This shell holds a robot joint's drive along z and carries the next link on an outlet along x; the axes cross at the datum. The gear seats at z = −43, with a 107 mm flange in front, a 90 mm spigot behind and twelve M4 screws on a 98 mm circle; behind it an 89.6 mm motor body runs to z = 36 and must shed heat, and a 100 mm board at z = 63.5 has plugs beneath its −x edge that hands must reach once the rear cover is off. A link's 112 mm collar turns 2 mm inside the front face at z = −64, while the outlet takes a 104.94 mm spigot, 13 mm long, seated at x = 66, with twelve M4 threads at x = 71.1 and a 4 mm radial pin at x = 74.5 toward +z, passing 250 N m at peak; 2,000 a year, IP54. In half of the housings that spigot belongs to a hub whose 98.4 mm back reaches on into the outlet, to x = 59, and must stay clear of its wall.

At 2,000 a year a die casting in A380 pays, with the front face, seats, collar and threads machined. The barrel is 117 mm across. Its core has 1° of draft and leaves 4 to 6 mm of wall round the motor.

A 7 mm ledge takes the gear's screws, 1.75 diameters of thread. Four 6 mm ribs are bored with the 90 mm gear seat, so they end 0.2 mm from the motor body; filler closes that gap and the heat reaches the wall.

The rear rim is cut at 27°. It lies at about z = 3 on the −x side, which bares the plugs, and rises over the outlet. Three threaded ears and a lip inside the rim take the cover.

The outlet ends in a 112 mm collar, 3.5 mm thick, with twelve countersunk holes and a notch for the pin. The hollow behind it is 100 mm across at x = 66 and narrows inward with 1.5° of draft to 99.6 mm at x = 59, which clears the hub's back by 0.6 mm a side. Each screw takes 250 / 0.0525 / 12 = 400 N, and the metal left between the countersinks sees about 5 MPa in shear.

The part in build123d (millimetres):

```python
"""Arm housing."""

from collections import namedtuple
from math import cos, hypot, radians, sin, sqrt, tan
from types import SimpleNamespace
from build123d import *

LEAD = 0.5  # lead-in chamfers
SLIP = 0.03  # a side, off a spigot
GAP = 1  # between two links
PITCH = {2: 0.4, 2.5: 0.45, 3: 0.5, 4: 0.7, 5: 0.8, 6: 1, 8: 1.25}
CLEAR = {2: 2.4, 2.5: 2.9, 3: 3.4, 4: 4.5, 6: 6.6, 8: 9}
SUNK_HEAD = 2.24  # ISO 10642: head over thread diameter
SEAM_SLOPE = tan(radians(27))
CAP_TOP = 77
CAP_WALL = 2.2
LIP_HEIGHT, LIP_PLAY, LIP_LEAN = 3, 0.3, 0.2
CAP_SCREW_ANGLES = (55, 180, 305)
CAP_SCREW_AT = 8.5
EAR_IN, EAR_WIDTH, EAR_HEIGHT, EAR_RIB_WIDTH, EAR_RIB_HEIGHT = 3.9, 7, 12, 7.2, 3
CAP_SCREW = 3
HEAT_RIB_WIDTH = 6
HEAT_RIB_STOCK = 1.3
HEAT_GAP = 0.2
CORE_DRAFT_ANGLE, RIB_FILLET = 1, 0.8
CORE_DRAFT, STUB_DRAFT = tan(radians(CORE_DRAFT_ANGLE)), tan(radians(1.5))
PILOT_DEPTH = 2
HUB_WEB = 6
SOCKET_LAND = 2.5
BELL_TOP = 10
BEARING_WIDTH = 7
BEARING_LIP = 1.5
BEARING_BOSS = 2.5
STEADY_WIDTH = 4
ROTOR_OVER = 1
BRAKE_FLANGE = 7.5
BRAKE_HEIGHT = 15.5
BRAKE_SPIGOT = 1.5
STANDOFF = 20
BOARD_T = 1.6
READER_HEIGHT = 5
READ_GAP = 0.5
CODE_RING = 4
CODE_OVER = 0.4
SKIN_NOTCH_ANGLES = (72, 112)


def joint_size(**sizes):
    """A joint's own sizes, and the stations along its axis that follow from them."""
    j = SimpleNamespace(**sizes)
    j.shoulder = j.stub - j.collar
    j.span = j.stub + GAP + j.mouth
    j.hub_face = -j.mouth - GAP - j.collar
    j.socket = j.collar + GAP + PILOT_DEPTH  # a collar runs on under its ring into the next housing's mouth
    j.collar_screw_at = j.collar / 2 + 0.1
    j.key_pin_at = j.socket - j.dowel / 2 - 2.5
    j.output_z = -j.mouth - j.output_proud
    j.race_z = j.output_z + j.race_at
    j.cup_z = j.output_z + j.cup_at
    j.seat = j.output_z + j.output_height
    j.rear = j.seat + j.case_depth
    j.spline_top = j.rear - j.cover_t
    j.spline_low = j.spline_top - j.spline_width
    j.stack_low = j.rear + BELL_TOP + ROTOR_OVER
    j.stack_top = j.stack_low + j.stack
    j.lead_z = j.stack_top + j.winding / 2 + 0.5
    j.steady_z = j.stack_top - STEADY_WIDTH - 1
    j.bearing_z = j.stack_top + j.winding + 1.5
    j.boss_top = j.bearing_z + BEARING_WIDTH + j.wave_height + BEARING_LIP
    j.brake_z = j.boss_top - BEARING_BOSS
    j.brake_top = j.brake_z + BRAKE_HEIGHT
    j.reader_z = j.brake_top + READER_HEIGHT
    j.shaft_top = j.reader_z - READ_GAP - CODE_OVER
    j.guard_top = j.reader_z + BOARD_T + READ_GAP + CODE_RING - CODE_OVER
    j.guard_low = j.output_z - HUB_WEB + 1
    j.board_z = j.brake_z + BRAKE_FLANGE + STANDOFF
    j.carrier_r = j.case_r - HEAT_GAP
    j.boss_r = j.bearing_r + BEARING_BOSS
    j.tail_r = j.journal_r - 0.25
    j.code_r = j.journal_r - 1
    j.neck_r = j.guard_r - 0.25
    j.reader_r = j.brake_r - BRAKE_SPIGOT
    j.stacking_r = j.brake_r - 6
    j.plug_r = j.board_r - 5
    j.side_way = j.board_r - 4
    return j


ARM = joint_size(
    barrel_r=58.5, mouth=64, stub=76, stub_r=57, blend=61, seam=33, cap_taper=5,
    collar=10, collar_r=56, socket_r=52.5, ring_r=57.9, collar_screws=12,
    screw=4, screws=12, dowel=4, ledge=7, room_r=52.6, dish_r=38, heat_ribs=(120, 150, 210, 240),
    flange_r=53.5, flange_t=9, flange_bolt_r=49, case_r=45, case_depth=27.5, gear_r=31.75,  # size 25 strain wave unit
    output_r=38, output_height=21, output_bolt_r=28.5, input_r=17.5, hollow_r=12.5, guard_r=10,
    ratio=100, output_proud=0, race_at=13, cup_at=19, spline_width=11, cover_t=5, tie_depth=11,
    stator_r=38, air_r=25.5, rotor_bore_r=19, stack=26, winding=5, rim=2, wire=1.8,  # 76 x 26 motor
    wave_bore_r=17.5, wave_t=0.5, wave_height=2, wave_force=75,  # 4 high when free
    tie_r=41.3, bell_r=23, journal_r=15, bearing_r=21, steady_r=13.5, brake_r=34, board_r=50)  # bearings 6806 and 6704
WRIST = joint_size(
    barrel_r=44, mouth=59, stub=56, stub_r=42.5, blend=46.5, seam=28, cap_taper=4,
    collar=8, collar_r=41.2, socket_r=38, ring_r=42.7, collar_screws=8,
    screw=3, screws=8, dowel=3, ledge=6, room_r=38.4, dish_r=27, heat_ribs=(101, 135, 225, 259),
    flange_r=39.5, flange_t=7, flange_bolt_r=35.5, case_r=32, case_depth=28.5, gear_r=21.6,  # size 17 strain wave unit
    output_r=27, output_height=20, output_bolt_r=20, input_r=12, hollow_r=8, guard_r=7.5,
    ratio=100, output_proud=0, race_at=13, cup_at=19, spline_width=11, cover_t=5, tie_depth=11,
    stator_r=25, air_r=17.5, rotor_bore_r=13, stack=14, winding=4, rim=1.6, wire=1.4,  # 50 x 14 motor
    wave_bore_r=13.2, wave_t=0.4, wave_height=1.6, wave_force=50,  # 3 high when free
    tie_r=28.25, bell_r=16.5, journal_r=10, bearing_r=16, steady_r=10.5, brake_r=24.5, board_r=38)  # bearings 6804 and 6702
STUD_HOLE = 4.2
STUD_LEAD_IN = 5.4
WRIST_STUDS = (-28, 12)
FOIL_HOLE = 4
FOIL_LEAD_Z = -12
UP = (Align.CENTER, Align.CENTER, Align.MIN)
Drilling = namedtuple("Drilling", "at along d depth thread tapped pitch sink reamed", defaults=(0, 0, 0, 0, False))


def polar(r, angle, z=0):
    return Vector(r * cos(radians(angle)), r * sin(radians(angle)), z)


def spaced(count):
    return [(k + 0.5) * 360 / count for k in range(count)]


def tapped(at, along, thread, length, through=False, pitch=None):
    pitch = pitch or PITCH[thread]
    return Drilling(Vector(at), Vector(along), thread - pitch, length + (0 if through else 2.5 * pitch), thread, length, pitch)


def plain(at, along, d, depth, **more):
    return Drilling(Vector(at), Vector(along), d, depth, **more)


def sunk(at, along, screw, depth):
    return plain(at, along, CLEAR[screw], depth, sink=SUNK_HEAD * screw)


def half_section(points):
    with BuildSketch(Plane.XZ) as section:
        Polygon(*points, align=None)
    return section.sketch


def turned(points):
    """A body of revolution about z from its half section of (radius, height)."""
    with BuildPart() as body:
        revolve(half_section(points), Axis.Z)
    return body.part


def drill(holes):
    """Drills, taps and countersinks the piece that is being built."""
    cutters = []
    for h in holes:
        wall = [(h.d / 2, -0.2), (h.d / 2, h.depth)]
        if h.thread:
            wall = [(h.thread / 2, -0.2), (h.thread / 2, h.tapped)] + [(h.d / 2, h.tapped), (h.d / 2, h.depth)] * (h.depth > h.tapped)
        if h.sink:
            wall = [(h.sink / 2 + 0.2, -0.2), (h.d / 2, (h.sink - h.d) / 2), (h.d / 2, h.depth)]
        cutters.append(Plane(h.at, z_dir=h.along) * Rot(0, 0, 20) * turned([(0, -0.2), *wall, (0, h.depth)]))
    add(cutters, mode=Mode.SUBTRACT)


def full_round(across, high, fullness, angle):
    """Radius of a superellipse."""
    return (abs(cos(radians(angle)) / across) ** fullness + abs(sin(radians(angle)) / high) ** fullness) ** (-1 / fullness)


def flowing_stub(girth, stub_r, shoulder, reach):
    """A stub along x that flows into a barrel of radius girth(z), over reach above and below its axis."""
    rails = []
    for angle in range(0, 360, 10):
        spread = full_round(girth(0) - 0.75, reach, 2.25, angle)
        y, z = spread * cos(radians(angle)), spread * sin(radians(angle))
        r = girth(z) - 0.3
        start = Vector(shoulder, stub_r * cos(radians(angle)), stub_r * sin(radians(angle)))
        end = Vector(sqrt(r * r - y * y), y, z)
        rails.append((start, Vector((r * r - y * start.Y) / end.X, start.Y, start.Z), end))
    loop = lambda points: Wire([Edge.make_spline(points, periodic=True, parameters=list(range(len(points) + 1)))])
    loops = [loop([a * (1 - s) ** 2 + b * 2 * s * (1 - s) + c * s * s for a, b, c in rails]) for s in (0, 0.2, 0.4, 0.6, 0.8, 1)]
    root = loop([Vector(1, a.Y * 0.9, a.Z * 0.9) for a, _, _ in rails])
    return Solid(Shell([Face(loops[0]), *Shell.make_loft(loops).faces(), *Shell.make_loft([loops[-1], root], True).faces(), Face(root)]))


def stub_plane(j):
    """The floor of the socket in a housing's stub, looking out."""
    return Plane((j.shoulder, 0, 0), x_dir=(0, 0, 1), z_dir=(1, 0, 0))


def collar_outline(j):
    return [(j.socket_r, 0), (j.collar_r, 0), (j.collar_r, j.socket), (j.socket_r + LEAD, j.socket), (j.socket_r, j.socket - LEAD)]


def key_notch(r, z, d):
    """The notch at +x, open toward +z, in a socket of radius r whose spigot has its pin at z."""
    with BuildPart() as notch, Locations((r - 1, 0, z - d / 2 - 0.2)):
        Box(6, d + 2 * SLIP, 10, align=(Align.MIN, Align.CENTER, Align.MIN))
    return notch.part


def collar(j):
    with BuildPart() as ring:
        revolve(Rot(0, 0, 180) * half_section(collar_outline(j)), Axis.Z)
        add(key_notch(j.socket_r, j.key_pin_at, j.dowel), mode=Mode.SUBTRACT)
    return ring.part


def stud_holes(r, heights, depth):
    """For the studs of both halves of a jacket, in a wall of radius r(z)."""
    return [plain(polar(r(z), a, z), -polar(1, a), STUD_HOLE, depth, sink=STUD_LEAD_IN) for a in (90, 270) for z in heights]


def collar_holes(j, floor):
    return [sunk(floor.from_local_coords(polar(j.collar_r, a, j.collar_screw_at)), floor.origin - floor.from_local_coords(polar(1, a)), j.screw, j.collar_r - j.socket_r + 1) for a in spaced(j.collar_screws)]


def slanted(height, slope):
    return Plane((0, 0, height), x_dir=(1, 0, slope), z_dir=(-slope, 0, 1))


def seam_plane(j, rise=0):
    return slanted(j.seam + rise, SEAM_SLOPE)


def seam_ellipse(r):
    """The half axes in which the seam cuts a barrel."""
    return r * hypot(1, SEAM_SLOPE), r


def room_r(j, z):
    return j.room_r + CORE_DRAFT * (z - j.seat - j.ledge)


def ear_spots(j):
    """Where the cap's screws seat on the housing's ears."""
    r = j.barrel_r - EAR_IN
    return [(a, polar(r, a, j.seam + SEAM_SLOPE * r * cos(radians(a)) + CAP_SCREW_AT)) for a in CAP_SCREW_ANGLES]


def rib(angle, inner_r, outer_r, width, foot, end):
    """A radial block with these sizes at the height foot, and draft toward the height end."""
    with BuildPart() as block:
        with BuildSketch(Plane.XY.offset(foot)), PolarLocations((inner_r + outer_r) / 2, 1, angle):
            Rectangle(outer_r - inner_r, width)
        extrude(amount=end - foot, taper=CORE_DRAFT_ANGLE)
    return block.part


def housing_body(j, stock=0):
    """Barrel and stub as one solid, before the seam is cut."""
    with BuildPart() as body:
        with Locations((0, 0, -j.mouth - stock)):
            Cylinder(j.barrel_r, j.mouth + stock + CAP_TOP, align=UP, rotation=(0, 0, 180))
        add(flowing_stub(lambda z: j.barrel_r, j.stub_r, j.shoulder, j.blend))
    return body.part


def cap_lip(j):
    """The lip behind the gasket, all round, and the three ears that take the cap's screws."""
    r, below = j.barrel_r - CAP_WALL - LIP_PLAY, CAP_SCREW_AT
    with BuildPart() as lip:
        for rise in (-1, LIP_HEIGHT):
            with BuildSketch(seam_plane(j, rise)):
                Ellipse(*seam_ellipse(r - LIP_LEAN * rise))
        loft(ruled=True)
        for a, at in ear_spots(j):
            add(rib(a, j.case_r, j.barrel_r - EAR_IN + below * CORE_DRAFT, EAR_WIDTH, at.Z - below, at.Z - below + EAR_HEIGHT))
    return lip.part


def heat_ribs(j):
    """Bored with the gear's seat, they take the heat of motor, brake and board from the carrier to the wall."""
    with BuildPart() as ribs:
        add([rib(a, j.case_r - HEAT_RIB_STOCK, j.barrel_r, HEAT_RIB_WIDTH, j.seat + j.ledge - 1, j.seam) for a in j.heat_ribs])
        split(bisect_by=seam_plane(j), keep=Keep.BOTTOM)
    return ribs.solids()


def drive_room(j):
    floor, top = j.seat + j.ledge, CAP_TOP + 10
    with BuildPart() as room:
        revolve(Rot(0, 0, 180) * half_section([(0, floor), (j.room_r - 0.8, floor), (room_r(j, floor + 0.8), floor + 0.8), (room_r(j, top), top), (0, top)]), Axis.Z)
        for a, at in ear_spots(j):  # each ear stands on a rib
            add(rib(a, j.room_r - EAR_RIB_HEIGHT, j.barrel_r, EAR_RIB_WIDTH + 2 * CORE_DRAFT * (at.Z - floor), floor - 1, top + 1), mode=Mode.SUBTRACT)
        add(heat_ribs(j), mode=Mode.SUBTRACT)
        upright = [(edge, edge @ 0.5) for edge in room.edges() if abs((edge % 0.5).Z) > 0.99]
        fillet([edge for edge, p in upright if hypot(p.X, p.Y) > j.room_r and abs(p.Y) > 1], RIB_FILLET)
    return room.part


def stub_room(j):
    """The stub's hollow, which stops short of the gear's seat."""
    floor, mouth_r, wall_r = j.seat + j.ledge, j.socket_r - SOCKET_LAND, max(j.barrel_r - 1, j.flange_r + 3.5)
    with BuildPart() as room:
        with Locations(Plane.YZ):
            Cone(mouth_r - STUB_DRAFT * j.shoulder, mouth_r + STUB_DRAFT * (j.socket + 2), j.shoulder + j.socket + 2, align=UP)
        revolve(half_section([(0, floor + 3), (j.room_r - 5, floor + 3), (j.room_r + 1.5, floor + 1), (wall_r, floor - 3), (wall_r, -j.mouth), (0, -j.mouth)]), Axis.Z, mode=Mode.SUBTRACT)
    return room.part


def gear_seat_outline(j):
    wide, step, bore, top = j.collar_r + 0.5, -j.mouth + PILOT_DEPTH + GAP, j.flange_r + 0.5, j.seam
    return [(0, -j.mouth), (wide + LEAD, -j.mouth), (wide, -j.mouth + LEAD), (wide, step), (bore, step), (bore, j.seat), (j.case_r + LEAD, j.seat), (j.case_r, j.seat + LEAD), (j.case_r, top), (0, top)]


def seat_holes(j):
    return [tapped(polar(j.flange_bolt_r, a, j.seat), (0, 0, 1), j.screw, j.ledge + 0.5, True) for a in spaced(j.screws)]


def ear_holes(j):
    return [tapped(at, -polar(1, a), CAP_SCREW, 6, True) for a, at in ear_spots(j)]


def housing_side_holes(j):
    holes = collar_holes(j, stub_plane(j)) + ear_holes(j)
    if j is WRIST:  # for the skin's studs and the lead of its electrode
        holes += stud_holes(lambda z: j.barrel_r, WRIST_STUDS, 6)
        holes += [plain(polar(j.barrel_r, SKIN_NOTCH_ANGLES[1], FOIL_LEAD_Z), -polar(1, SKIN_NOTCH_ANGLES[1]), FOIL_HOLE, 7)]
    return holes


j = ARM

with BuildPart() as part:
    add(housing_body(j))
    split(bisect_by=seam_plane(j), keep=Keep.BOTTOM)
    add(cap_lip(j))
    add(drive_room(j), mode=Mode.SUBTRACT)
    add(stub_room(j), mode=Mode.SUBTRACT)
    add(stub_plane(j) * collar(j))
    revolve(half_section(gear_seat_outline(j)), Axis.Z, mode=Mode.SUBTRACT)
    drill(seat_holes(j) + housing_side_holes(j))

result = part.part
```
